A wafer-frame rack has two side walls, 362 mm apart. This top cross member joins them and carries two folding handles. Datum: the middle of its length and width, at the level where the handles' heels land (z 0).
- Each wall: two M4 screws at x ±29, z 6, reaching 8.5 mm in; one 3 mm dowel at x −23.5, z 6.
- Handles: pivot axes at y ±149, z 6.5, on 4 x 24 mm pins. Arms 8 mm thick, from x ±40.5 to ±49.5. Grips lie 37 to 58 mm inward of the pivots and must rest level when folded.
- A handle must come off for service.
- Room: 109 mm wide between covers; top of walls at z 13; frames from z −11 down.
- Load: 150 N upward on each handle, acting at y ±146 when it is raised.
- Rinsed with water, wiped with isopropanol. 600 a year.

The handles pull 35 mm from the walls, so bending is only 150 × 35 = 5,250 N·mm. A shallow channel section is enough, milled from 6061-T6 plate from one side and anodised.

A 2 mm floor joins two beams, 18 wide and 11 high, and two 3 mm outer ribs. The beams give the M4 threads and dowel their metal. Each pivot pin sits in a beam and a rib with the handle's arm between them, so it is held on both sides over a 13 mm span. The seats are reamed 3.98 mm for a press fit and run right through, so a pin can be driven on into the middle channel to free a handle.

Notches 27 mm wide cut the beams down to 2.5 mm above the floor, where the folded grips rest. Stress there, the weakest section, is about 18 MPa. The channels run out at both ends, so the cutter passes straight through. The walls then close them, so rinse water must be blown out.

CAD program (FreeCAD, mm):

```python
"""Bridge. Origin in the middle of the floor's top."""

import FreeCAD as App
import Part
from FreeCAD import Vector

WIDTH = 386
PLATE_T = 12
SPAN = WIDTH - 2 * PLATE_T
PITCH = {3: 0.5, 4: 0.7, 5: 0.8}
BODY_M = 4
BODY_THREAD = 11
BODY_DRILL = 14
PRESS = 0.02
REAM_STOCK, REAM_ROOM = 0.2, 0.5  # a reamed seat is drilled this much smaller and deeper
DECK_Z = 169  # top of the covers and of the bridge's floor
BRIDGE_W, BRIDGE_H, RIB_T, BEAM_W, BEAM_PITCH, BEAM_SCREW_Z = 108, 11, 3, 18, 58, 175
FLOOR_T = 2
NOTCH_Y, NOTCH_W = 100.5, 27
PIVOT_Y, PIVOT_Z = 149, 175.5
PIVOT_D = 4
HANDLE_T = 8
DOWEL_D = 3
DOWEL_IN = 6
BRIDGE_DOWEL_X = -23.5


def stepped_hole(radius, bore_radius, bore_depth, depth):
    """A hole down from the origin, wider to bore_depth."""
    down = Vector(0, 0, -1)
    bore = Part.makeCylinder(bore_radius, bore_depth, Vector(0, 0, 0), down)
    return bore.fuse(Part.makeCylinder(radius, depth, Vector(0, 0, 0), down))


def pin_seat(d, bore, depth):
    """A blind hole for a pin of diameter d, drilled and then reamed to the bore."""
    return stepped_hole((d - REAM_STOCK) / 2, bore / 2, depth, depth + REAM_ROOM)


def end_holes(pitch, dowel_x, z):
    """Two tapped holes and a dowel's seat in each end of a cross member."""
    tapped = stepped_hole((BODY_M - PITCH[BODY_M]) / 2, BODY_M / 2, BODY_THREAD, BODY_DRILL)
    seat = pin_seat(DOWEL_D, DOWEL_D - PRESS, DOWEL_IN)
    holes = [tapped.transformed(p.toMatrix())
             for p in on_sides([(-pitch / 2, z), (pitch / 2, z)], SPAN / 2)]
    holes += [seat.transformed(p.toMatrix()) for p in on_sides([(dowel_x, z)], SPAN / 2)]
    return holes


def on_sides(places, y):
    """Each x, z on the near and then the far side, with the piece's z pointing outward."""
    return [App.Placement(Vector(x, s * y, z), App.Rotation(Vector(1, 0, 0), -90 * s))
            for s in (-1, 1) for x, z in places]


bridge = Part.makeBox(BRIDGE_W, SPAN, FLOOR_T, Vector(-BRIDGE_W / 2, -SPAN / 2, -FLOOR_T))
uprights = []
for pitch, width in (BEAM_PITCH, BEAM_W), (BRIDGE_W - RIB_T, RIB_T):
    for s in (-1, 1):
        corner = Vector(s * pitch / 2 - width / 2, -SPAN / 2, 0)
        uprights.append(Part.makeBox(width, SPAN, BRIDGE_H, corner))
bridge = bridge.multiFuse(uprights).removeSplitter()

cuts = []
# Notches that the folded grips rest in
for x in (-BEAM_PITCH / 2, BEAM_PITCH / 2):
    for y in (-NOTCH_Y, NOTCH_Y):
        corner = Vector(x - BEAM_W / 2, y - NOTCH_W / 2, PIVOT_Z - HANDLE_T / 2 - DECK_Z)
        cuts.append(Part.makeBox(BEAM_W, NOTCH_W, BRIDGE_H, corner))
# Seats of the pivot pins, through ribs and beams
for s in (-1, 1):
    start = Vector(-BRIDGE_W / 2, s * PIVOT_Y, PIVOT_Z - DECK_Z)
    cuts.append(Part.makeCylinder((PIVOT_D - PRESS) / 2, BRIDGE_W, start, Vector(1, 0, 0)))
cuts += end_holes(BEAM_PITCH, BRIDGE_DOWEL_X, BEAM_SCREW_Z - DECK_Z)

result = bridge.cut(cuts).removeSplitter()
Part.show(result)
```
